- Takes a servo motor's drive to the wheel that rolls a robot's wrist.
- Datum: the motor's flange face, z along its shaft.
- Shaft: 22 diameter from a collar at z = 6 to its end at z = 58, with a 6 mm parallel key and an M8 thread in the end.
- A 28 mm washer, 8 thick, pulls the part onto the collar.
- Wheel: module 2.5, 76 teeth, 20° pressure angle, z = 99 to 119, axis 140 away.
- A second wheel on that same axis, 182.5 across, lies at z = 55 to 75. The motor must draw straight out past it with this part on, through a 110 mm bore.
- 29 N m at peak, up to 3,000 rpm, in an oil bath.
- 150 a year.

Centres of 140 at module 2.5 need 112 teeth in all, which leaves 36 here. The tip diameter is then 95. It passes the second wheel with 140 − 47.5 − 91.25 = 1.25 mm to spare, and the 110 bore easily.

The teeth sit at the far end of a 46 mm hub. They are 22 wide and overlap the wheel by 1 mm at each side.

At 3,000 rpm the pitch line runs at 14 m/s, so the flanks must be hard and true. I finish-hob tempered 42CrMo4 and have it gas nitrided, which needs no quench that could distort the teeth. The peak tooth force is only 29 / 0.045 = 640 N.

The bore is 22 as far as z = 59, 1 mm beyond the shaft's end, so the washer clamps the pinion and not the shaft. Beyond that it opens to 32 for the washer and screw.

The part in FreeCAD (millimetres):

```python
"""J4 pinion."""

import math

import FreeCAD as App
import Part
from FreeCAD import Vector

BREAK = 0.5  # on turned edges, and on the milled ones that a hand meets


def polar(r, angle):
    return Vector(r * math.cos(math.radians(angle)), r * math.sin(math.radians(angle)), 0)


WRIST_MOTOR_SHAFT = 22
WRIST_MOTOR_SHAFT_LENGTH = 58
WRIST_MOTOR_KEY = 6
SHAFT_COLLAR = 6
MODULE, TEETH, BACKLASH = 2.5, 36, 0.06
PRESSURE_ANGLE = 20
PITCH_R = MODULE * TEETH / 2
BASE_R = PITCH_R * math.cos(math.radians(PRESSURE_ANGLE))
TIP = MODULE * (TEETH + 2)
ROOT = MODULE * (TEETH - 2.5)

REAR_X = 230
PLATE_THICKNESS = 15
REAR_GEAR_WIDTH = 20
J4_GEAR_X = 126


def spun(points):
    """An outline of (r, z) revolved about the Z axis."""
    corners = [Vector(r, 0, z) for r, z in points]
    face = Part.Face(Part.makePolygon(corners + corners[:1]))
    return face.revolve(Vector(0, 0, 0), Vector(0, 0, 1), 360)


def involute(r):
    a = math.acos(min(1, BASE_R / r))
    return math.tan(a) - a


def flank_angle(r):
    """Half the angle that a tooth spans at radius r."""
    return math.degrees((math.pi * MODULE / 2 - BACKLASH) / (2 * PITCH_R) + involute(PITCH_R) - involute(r))


def flank_radii(foot, head, count):
    """Where a flank is set out: closer together near the base circle, where the involute bends most."""
    start = max(foot / 2, BASE_R)
    return [start + (head / 2 - start) * (k / (count - 1)) ** 1.4 for k in range(count)]


def teeth_outline(foot, head):
    """Involute teeth between two diameters, one of them on +x; under the base circle their flanks are radial."""
    edges, pitch = [], 360 / TEETH
    radii = [foot / 2] + flank_radii(foot, head, 3)
    for k in range(TEETH):
        up, down = ([polar(r, k * pitch + side * flank_angle(r)) for r in radii] for side in (-1, 1))
        following = polar(foot / 2, (k + 1) * pitch - flank_angle(foot / 2))
        edges += [
            Part.LineSegment(up[0], up[1]).toShape(),
            Part.Arc(up[1], up[2], up[3]).toShape(),
            Part.LineSegment(up[3], down[3]).toShape(),
            Part.Arc(down[3], down[2], down[1]).toShape(),
            Part.LineSegment(down[1], down[0]).toShape(),
            Part.LineSegment(down[0], following).toShape(),
        ]
    return Part.Wire(edges)


def hob(z0, z1):
    teeth = Part.Face(teeth_outline(ROOT + 0.02, TIP + 0.4))
    teeth.translate(Vector(0, 0, z0))
    waste = Part.makeCylinder(TIP / 2 + 1, z1 - z0, Vector(0, 0, z0))
    return waste.cut(teeth.extrude(Vector(0, 0, z1 - z0)))


def keyway(z0, z1):
    # From the axis to the floor of the hub's keyway, DIN 6885.
    depth = WRIST_MOTOR_SHAFT / 2 + 2.8
    return Part.makeBox(depth, WRIST_MOTOR_KEY, z1 - z0, Vector(0, -WRIST_MOTOR_KEY / 2, z0))


def make_j4_pinion():
    end = REAR_X + PLATE_THICKNESS - J4_GEAR_X + 1
    gear_z = end - REAR_GEAR_WIDTH - 2
    bore_z = WRIST_MOTOR_SHAFT_LENGTH + 1
    hub_r, tip_r = 46 / 2, TIP / 2
    shaft_r, bore_r = WRIST_MOTOR_SHAFT / 2, 32 / 2

    outside = [
        (hub_r - BREAK, SHAFT_COLLAR),
        (hub_r, SHAFT_COLLAR + BREAK),
        (hub_r, gear_z),
        (tip_r - BREAK, gear_z),
        (tip_r, gear_z + BREAK),
        (tip_r, end - BREAK),
        (tip_r - BREAK, end),
    ]
    inside = [
        (shaft_r + BREAK, SHAFT_COLLAR),
        (shaft_r, SHAFT_COLLAR + BREAK),
        (shaft_r, bore_z - BREAK),
        (shaft_r + BREAK, bore_z),
        (bore_r, bore_z),
        (bore_r, end - BREAK),
        (bore_r + BREAK, end),
    ]

    piece = spun(outside + inside[::-1])
    piece = piece.cut(hob(gear_z, end))
    piece = piece.cut(keyway(SHAFT_COLLAR, bore_z))
    return piece.removeSplitter()


result = make_j4_pinion()
Part.show(result)
```
